A 2.6 kg fuel cell hangs level under a drone's belly on two identical brackets, 45 mm apart fore and aft. That makes 200 brackets a year. A converter on the cell's aft side puts its centre of mass about 9 mm aft of midway between the two.

Above, two rails run fore and aft at 30 mm either side of the centreline. Each offers a level seat with an M4 thread that opens downward. Below, the cell has an insulating bar at each end, 92.5 mm from the centreline and 19 mm wide, with an M3 thread under it. The bars' tops lie 21.5 mm below the rails' seats.

Between the bars, the whole top of the cell is its air inlet. Live cells lie 4 mm below the level of the bars' tops, so nothing may sag toward them. Leads also cross this space. Allow for several g in a hard landing. The place is open to rain and spray.

The bracket has to step down 21.5 mm on each side and cover as little of the air inlet as possible. A strip of 5052-H32, 20 mm wide and 2.28 mm thick, does it with four bends. Laser-cutting and bending need no special tools, and this alloy bends without cracking at a 3 mm inside radius.

The middle stays flat and high against the rails, out to 72 mm from the centreline. It then slopes down at 62° to a foot on each insulating bar. The metal is therefore well above the live cells over most of their length, and 4 mm above them at the feet. The space underneath stays open for air and leads.

The rear bracket carries 70% of the cell, so each of its feet takes 8.9 N, at 62.5 mm from the rail's screw: 0.56 N m. Through the 4.5 mm hole the modulus is 13.4 mm³, so that is 42 MPa. Against a yield of 193 MPa it bears about 4.6 g.

CAD program (FreeCAD, mm):

```python
"""Cell hanger. z = 0 under its feet."""

import math
import FreeCAD as App
import Part
from FreeCAD import Vector

M3_CLEAR, M4_CLEAR = 3.4, 4.5
RAIL_X = 30
CELL_Z = 128
CORE_HALF = 85
PLATE_H = 67
PLATE_T = 15
HAT_T, HAT_W, HAT_TOP, HAT_FLAT, HAT_ANGLE, HAT_BEND = 2.28, 20, 187, 72, 62, 3
INSULATOR_T = 4


def tan(angle):
    return math.tan(math.radians(angle))


SIDES = (1, -1)


def polygon(points, radii):
    """A polygon whose corners are rounded to the radii; 0 keeps a corner sharp."""
    corners = []
    for k, (p, r) in enumerate(zip(points, radii)):
        if r == 0:
            corners.append((p, p, p))
            continue
        a = (points[k - 1] - p).normalize()
        b = (points[(k + 1) % len(points)] - p).normalize()
        half = a.getAngle(b) / 2
        start, end = p + a * (r / math.tan(half)), p + b * (r / math.tan(half))
        middle = p + (a + b).normalize() * (r / math.sin(half) - r)
        corners.append((start, middle, end))
    edges = []
    for r, (start, middle, end), following in zip(radii, corners, corners[1:] + corners[:1]):
        if r > 0:
            edges.append(Part.Arc(start, middle, end).toShape())
        edges.append(Part.LineSegment(end, following[0]).toShape())
    return Part.Face(Part.Wire(edges))


def strip(points, thickness, radius):
    """The section of a bent sheet whose middle runs through the points; radius is that inside the bends."""
    points = [Vector(x, y, 0) for x, y in points]
    along = [(b - a).normalize() for a, b in zip(points, points[1:])]
    normals = [Vector(-d.y, d.x, 0) for d in along]
    mitres = [normals[0], *((a + b) * (1 / (1 + a.dot(b))) for a, b in zip(normals, normals[1:])), normals[-1]]

    def side(shift):
        return [p + m * shift for p, m in zip(points, mitres)]

    left, right = side(thickness / 2), side(-thickness / 2)
    turns_left = [a.cross(b).z > 0 for a, b in zip(along, along[1:])]
    left_radii = [0, *(radius + thickness * (not turn) for turn in turns_left), 0]
    right_radii = [0, *(radius + thickness * turn for turn in turns_left), 0]
    return polygon(right + left[::-1], right_radii + left_radii[::-1])


STACK_HALF = CORE_HALF + PLATE_T
PLATE_SCREW_X = CORE_HALF + PLATE_T / 2
HAT_FOOT = CELL_Z + PLATE_H / 2 + INSULATOR_T
HAT_RISE = HAT_TOP - HAT_FOOT - HAT_T

knee = HAT_FLAT + HAT_RISE / tan(HAT_ANGLE)
right = [(HAT_FLAT, HAT_RISE + HAT_T / 2), (knee, HAT_T / 2), (STACK_HALF + 2, HAT_T / 2)]
section = strip([*((-x, z) for x, z in right[::-1]), *right], HAT_T, HAT_BEND)
section.rotate(Vector(0, 0, 0), Vector(1, 0, 0), 90)
section.translate(Vector(0, HAT_W / 2, 0))
part = section.extrude(Vector(0, -HAT_W, 0))
for side in SIDES:
    for x, d in ((RAIL_X, M4_CLEAR), (PLATE_SCREW_X, M3_CLEAR)):
        part = part.cut(Part.makeCylinder(d / 2, 40, Vector(side * x, 0, 0)))

result = part
Part.show(result)
```
